- Turns a wedge's sideways pull into a push along a bore, inside a ball-joint clamp.
- The bore is 40.04 in diameter.
- Below lies a disc spring, 31.5 × 16.3, pressed flat; its upper face is the datum, z = 0. A 16 mm guide pin stands 1.7 above that face and must not be touched.
- Above, a bronze wedge, 16 wide and 29 long, slides across on a slope of 8°. The slope passes through z = 6.7 on the bore's axis and rises toward the knob.
- Force: up to 14 kN, each time the clamp is tightened. The wedge's faces have MoS2 paste; the ball that the clamp holds, lower in the same bore, is dry and must stay so.
- One a machine, 150 a year.

The shoe is a disc with one sloping face. It is turned to 39.96 mm, which leaves 0.08 mm in the bore, and then faced at 8° on an angle plate.

The wedge is bronze, so the shoe is steel, to give the sliding pair unlike metals. Over the wedge's 16 × 29 mm the full 14 kN makes 30 MPa. Tempered 42CrMo4 also stands up to the spring's narrow rim underneath.

A recess of 16.1 mm, 2.5 deep, takes the guide pin and leaves 0.8 mm above it, so the force passes through the spring and never through the pin. On the low side of the slope 3.1 mm of steel remains over the recess.

The edge is 3.9 mm high at its lowest and 9.5 at its highest. Blackening comes oiled, so the shoe is degreased before the slope gets its paste. Dry, it holds off only light rust, which is enough in a closed bore indoors. The rim and the underside get no oil or grease, which could creep down to the dry ball and cost the clamp its grip.

The model, in build123d:

```python
"""Clamp shoe. Here z = 0 is the centre of the joint's ball: the brief's z = 0, the spring's upper face, lies at z = 27.8. The knob is toward +x."""

from math import radians, tan
from build123d import *

Y = Vector(0, 1, 0)
CUT = Mode.SUBTRACT
BALL_D = 40
WEDGE = 8
SPRING_Z = 26
SPRING_H = 1.8
SHOE_Z = 34.5
ROOF_Z = 51


def outline(points):
    """A face through corners (u, v), or (u, v, radius)."""
    spots, edges, ends = [Vector(p[:2]) for p in points], [], []
    for k, (p, here) in enumerate(zip(points, spots)):
        come, go = (here - spots[k - 1]).normalized(), (spots[(k + 1) % len(spots)] - here).normalized()
        back = p[2] * tan(radians(come.get_angle(go)) / 2) if len(p) > 2 else 0
        ends.append((here - come * back, here + go * back))
        if back:
            edges.append(Edge.make_tangent_arc(ends[-1][0], come, ends[-1][1]))
    edges += [Edge.make_line(a[1], b[0]) for a, b in zip(ends, ends[1:] + ends[:1]) if (a[1] - b[0]).length > 1e-6]
    face = Face(Wire(edges))
    return face if face.normal_at().Z > 0 else -face


def run(face, way, start, end, mode=Mode.ADD):
    """Extrudes a sketch along X (drawn in y, z), Y (drawn in x, z) or Z (drawn in x, y)."""
    plane = Plane.YZ if way.X else Plane.XZ if way.Y else Plane.XY
    extrude(Pos(way * start) * (plane * face), end - start, dir=way, mode=mode)


def turned(*points, mode=Mode.ADD):
    """Revolves corners (diameter, z) about Z; a third value is the corner's chamfer."""
    spots, corners = [Vector(p[0] / 2, p[1]) for p in points], []
    for k, (p, here) in enumerate(zip(points, spots)):
        sides = (spots[k - 1], spots[(k + 1) % len(spots)])
        corners += [here + (s - here).normalized() * p[2] for s in sides] if len(p) > 2 else [here]
    revolve(Plane.XZ * outline([(c.X, c.Y) for c in corners]), Axis.Z, mode=mode)


def ramp(x):
    """A point of the slope on which the wedge rides."""
    return x, SHOE_Z + x * tan(radians(WEDGE))


def shoe_blank():
    low, top = SPRING_Z + SPRING_H, SHOE_Z + 3
    with BuildPart() as blank:
        turned((0, low + 2.5), (16.1, low + 2.5), (16.1, low), (BALL_D - 0.04, low, 0.5), (BALL_D - 0.04, top), (0, top))
    return blank.part


with BuildPart() as shoe:
    add(shoe_blank())
    run(outline([ramp(-BALL_D), ramp(BALL_D), (BALL_D, ROOF_Z), (-BALL_D, ROOF_Z)]), Y, -BALL_D, BALL_D, CUT)

result = shoe.part
```
